The barrel of a small air cylinder joins two end covers whose faces stand 40 mm apart, and a piston with rubber lips slides in its 10 mm bore at up to 500 mm/s. From each face a 9.96 mm spigot reaches 4.8 mm inward; its first 0.8 mm is cut down to 9.4 mm and then ramps out over 0.3 mm, and farther in it carries a gasket 10.4 mm across, as wide as the piston's free lips. The barrel sees 1.05 MPa at proof and 320 N of end pull when the piston strikes the rear cover, must stay inside the covers' 12 mm flats, and is needed 20,000 times a year.

Pressure hardly loads this piece: with a 0.5 mm wall, 1.05 MPa gives 10.5 MPa of hoop stress, and 320 N over 16.5 mm² gives 19 MPa. The wall has to roll inward without cracking and stay round under the lips, so I take drawn stainless 304, 11 mm outside. It is parted on a lathe, ground and honed.

Each end is opened to 10.6 mm, tapering to the bore over 0.8 mm. That lets 10.4 mm lips and gaskets in without a sleeve.

Once the covers are in, both ends are rolled down by 0.3 mm into the spigots' grooves, which leaves a neck 10.4 mm outside. The neck overlaps the spigot by 8.5 mm², so 320 N bears with 38 MPa. The joint needs a pull test, and it can't be reopened.

The part in CadQuery (millimetres):

```python
"""Tube. Origin in the middle. Until the covers are in, its ends are straight."""

import cadquery as cq

BORE = 10
LEAD = 0.3  # lead-in of bores and shaft ends
TUBE_D, TUBE_L = 11, 40
CRIMP_DEPTH, CRIMP_LAND, CRIMP_RAMP = 0.3, 0.8, 0.3
CRIMP_L = CRIMP_LAND + CRIMP_RAMP
MOUTH_D = BORE + 2 * LEAD  # wider than gaskets and cup lips; tapers at 20 degrees under the crimp's land


def half_section(*corners):
    """Sketch to revolve about Z, from corners given as (diameter, z)."""
    return cq.Workplane("XZ").polyline([(d / 2, z) for d, z in corners]).close()


rolled = True

end, neck = TUBE_L / 2, 2 * CRIMP_DEPTH if rolled else 0
tube = (
    half_section((BORE, 0), (TUBE_D, 0), (TUBE_D, end - CRIMP_L), (TUBE_D - neck, end - CRIMP_LAND), (TUBE_D - neck, end),
                 (MOUTH_D - neck, end), (BORE - neck, end - CRIMP_LAND), (BORE, end - CRIMP_L))
    .revolve(360, (0, 0), (0, 1))
    .mirror("XY", union=True)
)

result = tube
```
